On a dispensing robot, the vertical carriage carries its tools on this part.

Datum: the carriage's middle, on its front face; x right, y up, z forward, mm.

- Carriage: two upright ribs, x 40.5 to 53 on each side, y ±40, with M5 threads at (±46.5,±30).
- A fixed housing lies between the ribs, its front 3 mm behind the datum face. The part moves past it.
- Camera unit on the front: M4 at (±33,-18), (±33,-69).
- Cover strip on the front: M3 at (±19,72), (±19,-3).
- Users want to set the tools higher or lower in steps for other work.
- Payload 5 kg; acceleration 2 m/s². Weight here costs payload.
- 300 a year, indoors.

With only 3 mm to the housing, nothing may stand out at the back, so the part is a plain plate: 108 x 240 mm, 10 mm thick, 6061-T6, milled and left bare.

Each edge has six sunk M5 holes at 20 mm pitch. The carriage's threads are 60 mm apart, so they meet the holes in three positions, and the tools can sit 20 mm higher or lower. The heads are 5.5 mm deep in the plate, below its front.

Two windows save weight where other pieces cover them: 28 x 63 mm under the strip and 52 x 67 mm behind the camera unit. Together they remove 0.14 kg of 0.70 kg. The lower one starts at y -80, which leaves metal round the camera unit's threads at -69. The corners are cut off by 6 mm.

CAD program (build123d, mm):

```python
"""Tool plate."""

from build123d import *

UP = (0, 0, 1)
UNDER = (Align.CENTER, Align.CENTER, Align.MAX)
CLEAR = {3: 3.4, 4: 4.5, 5: 5.5, 6: 6.6, 8: 9}
COUNTERBORE = {3: 6.5, 4: 8, 5: 9.5, 8: 14}


def grid(xs, ys, zs=(0,)):
    return [(x, y, z) for x in xs for y in ys for z in zs]


def pair(half, middle=0):
    return (middle - half, middle + half)


def row(pitch, count, middle=0):
    return [middle + (k - (count - 1) / 2) * pitch for k in range(count)]


def level(points, x=None, y=None, z=None):
    """The same pattern on another face."""
    return [(p[0] if x is None else x, p[1] if y is None else y, p[2] if z is None else z) for p in points]


TOOL_HALF, TOOL_LOW, TOOL_TOP, TOOL_T = 54, -161, 79, 10
TOOL_EDGE_HOLES = grid(pair(46.5), row(20, 6), [TOOL_T])
TOOL_STRIP_HOLES = grid(pair(19), (72, -3), [TOOL_T])
CAMERA_PLATE_Z = TOOL_T + 8
CAMERA_PLATE_HOLES = grid(pair(33), (-18, -69), [CAMERA_PLATE_Z])


def mouths(points, way):
    return [Plane(p, z_dir=way).location for p in points]


def drilled(points, way, d, depth):
    """Holes that open toward way."""
    with Locations(*mouths(points, way)):
        Cylinder(d / 2, depth, align=UNDER, mode=Mode.SUBTRACT)


def sunk(points, way, m, depth, through):
    """Clearance holes with counterbores for socket screws."""
    drilled(points, way, CLEAR[m], through)
    drilled(points, way, COUNTERBORE[m], depth)


def outline(u, v, radius=0, mode=Mode.ADD):
    """A rectangle in a sketch, between its edges."""
    with Locations((sum(u) / 2, sum(v) / 2)):
        if radius:
            RectangleRounded(abs(u[1] - u[0]), abs(v[1] - v[0]), radius, mode=mode)
        else:
            Rectangle(abs(u[1] - u[0]), abs(v[1] - v[0]), mode=mode)


with BuildPart() as plate:
    with BuildSketch() as shape:
        outline(pair(TOOL_HALF), (TOOL_LOW, TOOL_TOP))
        chamfer(shape.vertices(), 6)
        outline(pair(14), (3, 66), 7, Mode.SUBTRACT)  # under the strip
        outline(pair(26), (TOOL_LOW + 14, -80), 7, Mode.SUBTRACT)  # behind the camera plate
    extrude(amount=TOOL_T)
    sunk(TOOL_EDGE_HOLES, UP, 5, 5.5, TOOL_T)
    drilled(level(CAMERA_PLATE_HOLES, z=TOOL_T), UP, 4, TOOL_T)
    drilled(TOOL_STRIP_HOLES, UP, 3, TOOL_T)

result = plate.part
```
